This housing joins a drone's motor to the end of its arm and covers the motor's drive board; 2,000 a year, used in water spray. The datum is where arm and motor shaft cross, X outward. From below comes the motor base, 69 mm across with a 65 mm spigot, its top at Z -12 and a 1 mm O-ring on its flange at Z -14.3, with four M3 threads on a 58 mm circle at 45° to X and a 63 mm board on it, cut away in a 12 mm circle round each thread. The 20 mm arm tube, whose 18 mm bore brings the wires, rises inward at 9° and ends 42 mm from the datum; a separate lower clamp half has M3 threads 49 and 73 mm along it, 14.5 mm to each side. An antenna mast with an 11 mm bore stands on top at X 23, its antenna's thin lead coming down through the pod's roof, and an 8 mm lamp lens faces outward at X 34, Z -1. The motor lifts 44 N and twists with 1.3 N m.

The pod is a round cup with half an arm socket on its side, moulded in PA6-GF30. A closed socket would need a long slide at 9°. With the lower half as a separate clamp, the tube lies in an open trough and the core simply draws downward. Slides are left only for the wire passage and the lamp seat.

The cup is 70 mm across with walls of 1.9 to 2.6 mm and a 2 mm roof. Four pillars reach down to the motor base, and M3 screws go in from above through wells with 3.5 mm floors, so thrust passes straight into the pillars. But the wells are open to the spray and lie inside the O-ring: past a dry screw, water would run down the 3.4 mm hole and creep under the pillar's foot to the board. So each screw goes in with a ring of neutral-cure silicone sealant under its head, which is pressed out into the 0.45 mm between the 5.7 mm button head and its 6.6 mm well. The sealant cures for a day before the drone meets water, and is cleaned off and laid anew whenever the pod has been opened.

The trough holds 38 mm of tube with 0.1 mm of glue all round. Lift tries to peel the pod off the tube: 44 N × 73 / 24 = 134 N on the outer pair of clamp screws, 67 N each. They sit in 8 mm bosses.

A hollow 10.8 mm spigot on the roof locates the mast and lets the antenna's lead through.

The model, in FreeCAD:

```python
"""Front pod."""

import math

import FreeCAD as App
import Part
from FreeCAD import Vector


def tand(angle):
    return math.tan(math.radians(angle))


def move(x, y, z):
    return App.Placement(Vector(x, y, z), App.Rotation())


def turn(axis, angle):
    return App.Placement(Vector(0, 0, 0), App.Rotation(axis, angle))


Y, Z = Vector(0, 1, 0), Vector(0, 0, 1)
DROOP = 9
WALL = 2
WELL_D = 6.6
TUBE_D, TUBE_BORE, GLUE_GAP = 20, 18, 0.2
POD_R, POD_TOP, POD_BELT, POD_RIM = 35, 11, 5.4, -13.5
POD_TUBE, POD_MOUTH, POD_SOCKET_R = 42, 80, 12.5
POD_SCREW_R = 29
POD_SEAT = -8.5
EAR_AT = (49, 73)
EAR_Y = 14.5
EAR_D = 8
EAR_TOP = 5.5
MAST_X = 23
MAST_D = 14
LAMP_Z, LAMP_D, LAMP_SEAT = -1, 8, 34
BASE_TOP = -12
SIDES = (1, -1)
HERE = App.Placement()
ALONG_X = turn(Y, 90)
POD_SOCKET = turn(Y, DROOP - 90)
POD_SEAM = turn(Y, DROOP)
POD_SHOULDER = App.Placement((POD_SOCKET * move(TUBE_D / 2, 0, POD_TUBE)).Base, App.Rotation(Y, -91))
# Each ear's seam line faces the socket and each pillar's faces the wall, where they vanish
POD_EARS = [
    App.Placement((POD_SEAM * move(-station, side * EAR_Y, 0)).Base, App.Rotation(Z, -90 * side))
    for station in EAR_AT
    for side in SIDES
]
LAMP = move(LAMP_SEAT, 0, LAMP_Z) * ALONG_X
POD_SCREWS = [turn(Z, a) * move(POD_SCREW_R, 0, 0) for a in (45, 135, 225, 315)]


def outline(profile):
    """A face in the XZ plane from (x, z) corners; a third number rounds that corner."""
    points = [Vector(corner[0], 0, corner[1]) for corner in profile]
    count = len(points)
    ends, arcs = [], []
    for i, corner in enumerate(profile):
        p = points[i]
        if len(corner) == 2:
            ends.append((p, p))
            arcs.append(None)
            continue
        radius = corner[2]
        back = (points[i - 1] - p).normalize()
        ahead = (points[(i + 1) % count] - p).normalize()
        half = back.getAngle(ahead) / 2
        reach = radius / math.tan(half)
        start, end = p + back * reach, p + ahead * reach
        middle = p + (back + ahead).normalize() * (radius / math.sin(half) - radius)
        ends.append((start, end))
        arcs.append(Part.Arc(start, middle, end).toShape())

    edges = []
    for i in range(count):
        if arcs[i]:
            edges.append(arcs[i])
        edges.append(Part.LineSegment(ends[i][1], ends[(i + 1) % count][0]).toShape())
    return Part.Face(Part.Wire(edges))


def revolve_profile(profile, place=HERE):
    """Revolves (radius, z) corners about Z; a third number rounds that corner."""
    solid = outline(profile).revolve(Vector(0, 0, 0), Z, 360)
    return solid.transformed(place.toMatrix())


def round_boss(d, z0, z1, place=HERE, draft=0):
    """Diameter d at z0, narrowing toward z1 by the draft."""
    return revolve_profile([(0, z0), (d / 2, z0), (d / 2 - abs(z1 - z0) * tand(draft), z1), (0, z1)], place)


def keep_above(shape, place):
    """The part of a shape on the +z side of a place."""
    space = Part.makeBox(400, 400, 400, Vector(-200, -200, 0))
    return shape.common(space.transformed(place.toMatrix()))


def screw_well(place, floor=2.5, depth=70, d=WELL_D):
    """The way down to a screw that holds a shell on a seat."""
    return revolve_profile(
        [(0, 0), (1.7, 0), (1.7, floor), (d / 2, floor), (d / 2 + depth * tand(1), depth), (0, depth)], place
    )


def pod_room():
    """What the pod's core leaves free, from the rim up."""
    r, top = POD_R - 2.5, POD_TOP - WALL
    return [
        revolve_profile([(0, POD_RIM - 1), (r + 0.2, POD_RIM - 1), (r - 0.1, top, 2), (0, top)], turn(Z, 170)),
        revolve_profile([(0, 6), (5, 6), (10.2, 29.5), (0, 29.5)], POD_SOCKET * turn(Z, 180)),
        round_boss(7.6, POD_TOP - 3, POD_TOP + 6, move(MAST_X, 0, 0), draft=1),
    ]


def pod_wire_way(reach=POD_TUBE + 2):
    return round_boss(TUBE_BORE - 0.3, -27, -reach, move(0, 0, 5.8) * ALONG_X, draft=-0.6)


def lamp_seat(reach=3):
    return revolve_profile(
        [
            (0, -3),
            (LAMP_D / 2, -3),
            (LAMP_D / 2, 0),
            (LAMP_D / 2 + 1.7, 0),
            (LAMP_D / 2 + 1.7, reach),
            (0, reach),
        ],
        LAMP,
    )


def pod_wells():
    """Open to the spray, so each screw's head is bedded in silicone sealant."""
    return [screw_well(move(0, 0, BASE_TOP) * screw, POD_SEAT - BASE_TOP, 26) for screw in POD_SCREWS]


def pod_pillars():
    pillars = Part.makeCompound([round_boss(10, BASE_TOP, POD_TOP - 1, screw, draft=-1) for screw in POD_SCREWS])
    return pillars.common(
        revolve_profile([(0, POD_RIM), (POD_R - 1.5, POD_RIM), (POD_R - 1.5, POD_TOP - 1.2, 3), (0, POD_TOP - 1.2)])
    )


def pod_trough():
    """The room of the arm's tube and of the saddle under it."""
    tube = round_boss(TUBE_D + GLUE_GAP, POD_R, POD_MOUTH + 20, POD_SOCKET * turn(Z, 180))
    saddle = Part.makeBox(20, 30, POD_MOUTH + 20 - POD_R, Vector(-20, -15, POD_R))
    room = tube.fuse(saddle.transformed(POD_SOCKET.toMatrix())).removeSplitter()
    return keep_above(room, POD_SHOULDER)


def pod_ears():
    """The four bosses of the pod, above the seam."""
    ears = Part.makeCompound([round_boss(EAR_D, EAR_TOP, -EAR_TOP, ear, draft=-1) for ear in POD_EARS])
    return keep_above(ears, POD_SEAM)


pod = revolve_profile(
    [(0, POD_RIM), (POD_R - 0.4, POD_RIM), (POD_R, POD_BELT), (POD_R - 0.2, POD_TOP, 4), (0, POD_TOP)],
    turn(Z, 170),
)
socket = revolve_profile(
    [(0, 6), (7, 6), (POD_SOCKET_R, 30, 20), (POD_SOCKET_R, POD_MOUTH, 1), (0, POD_MOUTH)],
    POD_SOCKET * turn(Z, 150),
)
mast = round_boss(MAST_D - 3.2, POD_TOP, POD_TOP + 6, move(MAST_X, 0, 0), draft=1)
for boss in (socket, mast, pod_ears()):
    pod = pod.fuse(boss).removeSplitter()
for room in pod_room():
    pod = pod.cut(room).removeSplitter()
pod = pod.fuse(pod_pillars()).removeSplitter()

ear_bores = [round_boss(3.3, -1, EAR_TOP + 1, ear, draft=-1) for ear in POD_EARS]
for hollow in [*pod_wells(), pod_trough(), pod_wire_way(), lamp_seat(), *ear_bores]:
    pod = pod.cut(hollow).removeSplitter()

result = pod
Part.show(result)
```
